Between a farm jack's lever and its lower runner, this part passes a thrust of up to 26 kN. Its lower end turns on an 11.8 mm pin between two ears 25.4 mm apart. Its upper end turns on a 13.8 mm pin between the lever's cheeks, which are 37.4 mm apart. The pins' centres are 94.6 mm apart. With the lever upright, a fixed round boss, 24 mm in diameter and wider than the part, comes close on the bar's side: its centre is 23 mm below the upper pin and 18 mm from the line between the pins. With the lever down, the link's upper eye comes to rest against a fixed wall on the bar's side, 13.5 mm from the upper pin's centre, and so stops the lever. The side away from the bar is free. Both joints swing at every stroke, outdoors, with only a little oil. Make 20,000 a year.

Two equal thrust paths with a tie between them keep the pins square, so the link is a folded U: two 4 mm cheeks, 24 mm over their outsides, which leaves 0.7 mm at each ear. The tie joins them on the free side, away from the bar.

The boss leaves 6 mm beside the line between the pins. So the upper eye is cranked toward the bar and the cheeks lie mostly on the free side of that line. The price is bending. Just below the upper eye each cheek is about 22 mm wide and the 13 kN runs some 8 mm off its middle. That gives 320 MPa of bending and 150 of direct stress, about 470 in all.

C45 hardened to 40 HRC carries that, and the 275 MPa that the lower pin puts on its 12 mm hole. The upper hole is 14 mm. The cheeks are blanked and pierced flat, then folded round a 6 mm inside radius, one and a half thicknesses, as this steel bends less readily than mild steel. The link is powder coated, with the bores masked.

CAD program (CadQuery, mm):

```python
"""Link."""

from math import cos, hypot, radians, sin
import cadquery as cq

LINK_GAUGE = (4, 6)
PITCH = 21
HOLE_H = 15
FIRST_HOLE_Z = 50
SLACK = 1  # with the lever down, the lower runner is held so far above its resting place on the bar
PIVOT = (-38, 40)
EAR = (-55, 1)
HANDLE_DROOP = 30.5
CRANK = (-23, -18.5)
LINK_LEAN, LINK_IN, LINK_BACK, LINK_NECK, LINK_HEEL, LINK_THROAT, EYE_R = 6, 8, -20, -6, -13, 10, 13.5
LINK_BRIDGE = (23, 47, 6)  # its lower and upper edge, and how far the lower one rises round the fold
LINK_HOLE = 14
SHEAR_HOLE = 12
PIN_FLAT = 5.2


def turned(point, degrees):
    """A point turned anticlockwise about the origin."""
    c, s = cos(radians(degrees)), sin(radians(degrees))
    return point[0] * c - point[1] * s, point[0] * s + point[1] * c


def crank_pin(swing):
    """Where the upper link pin is when the handle is raised by so many degrees."""
    x, z = turned(CRANK, HANDLE_DROOP - swing)
    return MAIN_PIVOT[0] + x, MAIN_PIVOT[1] + z


LARGE_Z = FIRST_HOLE_Z + 6 * PITCH - HOLE_H / 2 + PIN_FLAT
SMALL_Z = LARGE_Z - 4 * PITCH + SLACK
MAIN_PIVOT = (PIVOT[0], LARGE_Z + PIVOT[1])
LOWER_PIN, UPPER_PIN = (EAR[0], SMALL_Z + EAR[1]), crank_pin(0)
LINK_EYE = turned((UPPER_PIN[0] - LOWER_PIN[0], UPPER_PIN[1] - LOWER_PIN[1]), -LINK_LEAN)


def link_cheek():
    """The cheek on the +y side."""
    (x, z), root = LINK_EYE, LINK_BACK + sum(LINK_GAUGE)
    sheet = LINK_GAUGE[0]
    low, high, _ = LINK_BRIDGE

    # the front edge aims at the middle of the eye and stops at its rim
    reach = EYE_R / hypot(x - EYE_R, z - LINK_HEEL)
    throat = (x - (x - EYE_R) * reach, z - (z - LINK_HEEL) * reach)

    # the upper eye is cranked, to pass the pivot boss when the handle is upright
    cheek = (
        cq.Workplane("XZ", origin=(0, LINK_IN + sheet, 0))
        .moveTo(LINK_HEEL, LINK_HEEL)
        .lineTo(EYE_R, LINK_HEEL)
        .lineTo(*throat)
        .threePointArc((x + EYE_R, z), (x, z + EYE_R))
        .lineTo(LINK_NECK, z + EYE_R)
        .lineTo(LINK_NECK, high)
        .lineTo(root, high)
        .lineTo(root, low)
        .lineTo(LINK_HEEL, 5)
        .close()
        .moveTo(0, 0)
        .circle(SHEAR_HOLE / 2)
        .moveTo(x, z)
        .circle(LINK_HOLE / 2)
        .extrude(sheet)
    )
    for corner, radius in (
        ((LINK_HEEL, LINK_HEEL), 12),
        ((EYE_R, LINK_HEEL), 12),
        (throat, LINK_THROAT),
        ((LINK_NECK, z + EYE_R), 13),
        ((LINK_NECK, high), 3.5),
        ((LINK_HEEL, 5), 20),
    ):
        middle = (corner[0], LINK_IN + sheet / 2, corner[1])
        cheek = cheek.edges("|Y").edges(cq.selectors.NearestToPointSelector(middle)).fillet(radius)
    return cheek


def link_bridge():
    """The +y half of the back, with its fold. The lower edge rises round the fold."""
    sheet, r = LINK_GAUGE
    low, high, slant = LINK_BRIDGE
    fold = (LINK_BACK + sheet + r, LINK_IN - r)

    bridge = (
        cq.Workplane("XY", origin=(0, 0, low))
        .moveTo(LINK_BACK, 0)
        .lineTo(LINK_BACK, fold[1])
        .radiusArc((fold[0], LINK_IN + sheet), r + sheet)
        .lineTo(fold[0], LINK_IN)
        .radiusArc((LINK_BACK + sheet, fold[1]), -r)
        .lineTo(LINK_BACK + sheet, 0)
        .close()
        .extrude(high - low)
    )

    sections = []
    for a in (0, 30, 60, 90):
        plane = cq.Plane(
            origin=(*fold, low + slant * a / 90),
            xDir=(*turned((0, 1), a), 0),
            normal=(*turned((1, 0), a), 0),
        )
        corners = [(1, -2 * slant), (r + sheet + 1, -2 * slant), (r + sheet + 1, 0), (1, 0)]
        sections.append(cq.Wire.makePolygon([plane.toWorldCoords(c) for c in corners], close=True))
    ramp = cq.Workplane(obj=cq.Solid.makeLoft(sections))

    step = cq.Workplane("XY", origin=(LINK_BACK, 0, low)).box(
        fold[0] - LINK_BACK, fold[1], slant, centered=False
    )
    return bridge.cut(ramp).cut(step)


half = link_cheek().union(link_bridge())
result = half.union(half.mirror("XZ"))
```
